- Carries a 20 g tilting camera on a drone's nose, hung on soft dampers. One per aircraft, 200,000 a year.
- Datum: the tilt axis on the centre line; x to the left, y rearward, z up, mm.
- Dampers: four at x ±11.5, z ±9.7, gripping a wall whose rear face is at y 17. Necks 2.6 across, grooves 1.1 wide.
- Tilt motor, 16 across: it seats at x −16.2 on two 3 mm pads round its two M1.6 screws at z ±4; the rest of its face stands 0.15 clear. Its lead runs rearward beside it. Torque up to 10 mN·m.
- Pivot pin on the left: knurled shank 5.9, under a head at x 15.4. The camera's side is at x 12.5. A 1.1 lead leaves the hollow pin and turns rearward at x 17.6, then leans in to x 16.4 between y 8 and y 14 and runs on past the plate's edge; it must not be snagged.
- The camera's rear sweeps a 14.1 radius. Its lens rim, radius 10.8 with a tab to 11.6 at the bottom, lies 7.6 to 11 ahead of the axis, and must be stopped at 95° down and 90° up.
- Side room: x ±19.5; beside the plate the guard rings leave ±18.6 below z −3, and ±17.6 below z −10.

Motor and pin must stay in line while the dampers move, so plate and both arms are one moulding in PA6-GF30.

The plate is 1.4 mm thick: wider than the dampers' 1.1 mm grooves, so they grip it. The damper holes are countersunk at the rear, where the heads are pulled in.

The right arm is about 1.4 mm thick at the motor. The left one is 2.2 mm at the pin and clears the camera by 0.5 mm. Its hole is 5.87 mm, so the knurl bites. Both arms taper for the mould but have a flat land at the holes, which two side slides form.

Two lugs on the plate catch the lens rim at the ends of travel: one 9 mm below the axis, one 10.3 mm above. Two ribs outside the left arm reach x 18.6, past the lead's far side, and shield it all the way back to the plate. There they end at x 17.4, 0.5 mm past the lead's far side at x 16.9. If they sloped down to the plate's own edge at x 15.6, the lead would stand out from about y 9 on, by 1.3 mm at the plate, and could be snagged. Beside the plate the ribs keep at least 1 mm from the guard rings. A slot in the plate passes the motor's lead.

The model, in CadQuery:

```python
"""Yoke."""

import math
import cadquery as cq

SIDES = (1, -1)
CLEAR_16 = 1.8
TILT_Y, TILT_Z = -78, 43.3
TILT_STOPS = ((-9, 12.45), (10.3, 10.8))  # height and reach of the lugs that the bezel meets
TILT_MOTOR_X = -16.2
TILT_SCREW_Z = 4
PIN_SHANK = 5.9
PIN_HEAD = (7.8, 0.6)
PIN_HOLE = PIN_SHANK - 0.03
YOKE_Y, YOKE_T, YOKE_ARM_R, IDLER_ARM_X = -61, 1.4, 6.5, (13, 15.4)
DAMPER_X, DAMPERS_Z, DAMPER_NECK = 11.5, (33.6, 53), 2.6
DAMPER_LEAD_IN = 0.4
LEAD_GUARD_X = 18.6
LEAD_GUARD_END = 17.4  # the ribs' reach at the plate, still past the lead's far side
LEAD_GUARD_Z = PIN_HEAD[0] / 2 + 0.9


def slope(degrees):
    return math.tan(math.radians(degrees))


def rib(x, z, width, thickness, y0, y1, draft=0.6):
    """A rib centred on x and z. It has its full size at y0, and narrows by its draft down to y1."""
    less = 2 * (y0 - y1) * slope(draft)
    return (
        cq.Workplane("XZ", origin=(x, y0, z))
        .rect(width, thickness)
        .workplane(offset=y0 - y1)
        .rect(width - less, thickness - less)
        .loft(ruled=True)
    )


DAMPERS = [(side * DAMPER_X, z) for z in DAMPERS_Z for side in SIDES]

PLATE_Y = (YOKE_Y - YOKE_T - TILT_Y, YOKE_Y - TILT_Y)
plate_middle = sum(PLATE_Y) / 2

right, left = TILT_MOTOR_X - YOKE_T - 0.15, IDLER_ARM_X[1] + 0.2
low, high = (z - TILT_Z for z in DAMPERS_Z)
face = (
    (right, -YOKE_ARM_R - 0.5),
    (-DAMPER_X - 2.8, low - 2.8),
    (DAMPER_X + 2.8, low - 2.8),
    (left, -YOKE_ARM_R - 0.5),
    (left, YOKE_ARM_R + 0.5),
    (DAMPER_X + 2.8, high + 2.8),
    (-DAMPER_X - 2.8, high + 2.8),
    (right, YOKE_ARM_R + 0.5),
)
yoke = (
    cq.Workplane("XZ", origin=(0, PLATE_Y[1], 0))
    .polyline(face)
    .close()
    .extrude(YOKE_T)
    .edges("|Y and (>Z or <Z)")
    .fillet(2.5)
)

# the two arms
root, tip, lean = PLATE_Y[0] + 0.1, -YOKE_ARM_R - 1, slope(0.6)
side = (
    cq.Workplane("YZ", origin=(-30, 0, 0))
    .polyline([
        (root, YOKE_ARM_R + 0.3),
        (-YOKE_ARM_R, YOKE_ARM_R - 0.1),
        (-YOKE_ARM_R, 0.1 - YOKE_ARM_R),
        (root, -YOKE_ARM_R - 0.3),
    ])
    .close()
    .extrude(60)
    .edges("|X and <Y")
    .fillet(6.3)
)
for seat, back in ((TILT_MOTOR_X, right), IDLER_ARM_X[::-1]):
    plan = (
        (seat + (root - 1.5) * lean, root),
        (seat, 1.5),
        (seat, -1.5),
        (seat + (tip + 1.5) * lean, tip),
        (back + (root - tip) * lean, tip),
        (back, root),
    )  # a flat land at the holes
    arm = cq.Workplane("XY", origin=(0, 0, -10)).polyline(plan).close().extrude(20)
    yoke = yoke.union(arm.intersect(side))

for z, reach in TILT_STOPS:
    yoke = yoke.union(rib(0, z, 5, 1.5, root, reach))

window = cq.Workplane("XY", origin=(0, plate_middle, 0)).box(14, YOKE_T + 2, 10).edges("|Y").fillet(2)
yoke = yoke.cut(window)

# the ribs that guard the lead
guard = (
    cq.Workplane("XY", origin=(0, 0, -10))
    .polyline([
        (IDLER_ARM_X[1] - 0.5, -2),
        (LEAD_GUARD_X - 0.1, -2),
        (LEAD_GUARD_X, 7),
        (LEAD_GUARD_END, PLATE_Y[1]),
        (IDLER_ARM_X[1] - 0.5, PLATE_Y[1]),
    ])
    .close()
    .extrude(20)
    .edges("|Z")
    .edges("<Y")
    .edges(">X")
    .fillet(1.5)
)
for way in SIDES:
    yoke = yoke.union(rib(15, way * LEAD_GUARD_Z, 30, 1.4, PLATE_Y[1], -3).intersect(guard))

# way for the motor's lead and its plug
yoke = yoke.cut(cq.Workplane("XY", origin=(TILT_MOTOR_X + 1.7, plate_middle, 0)).box(3, YOKE_T + 2, 4))

# holes for the dampers' necks, countersunk at the face that their heads enter by
yoke = (
    yoke.copyWorkplane(cq.Workplane("ZX", origin=(0, PLATE_Y[1], 0)))
    .pushPoints([(z - TILT_Z, x) for x, z in DAMPERS])
    .cskHole(DAMPER_NECK, DAMPER_NECK + 2 * DAMPER_LEAD_IN, 90)
)

# what the two side slides of the yoke's mould form
pin_hole = cq.Workplane("YZ", origin=(IDLER_ARM_X[0] - 1, 0, 0)).circle(PIN_HOLE / 2).extrude(10)
screw_holes = (
    cq.Workplane("YZ", origin=(TILT_MOTOR_X + 1, 0, 0))
    .pushPoints([(0, way * TILT_SCREW_Z) for way in SIDES])
    .circle(CLEAR_16 / 2)
    .extrude(-10)
)
yoke = yoke.cut(pin_hole).cut(screw_holes)

result = yoke
```
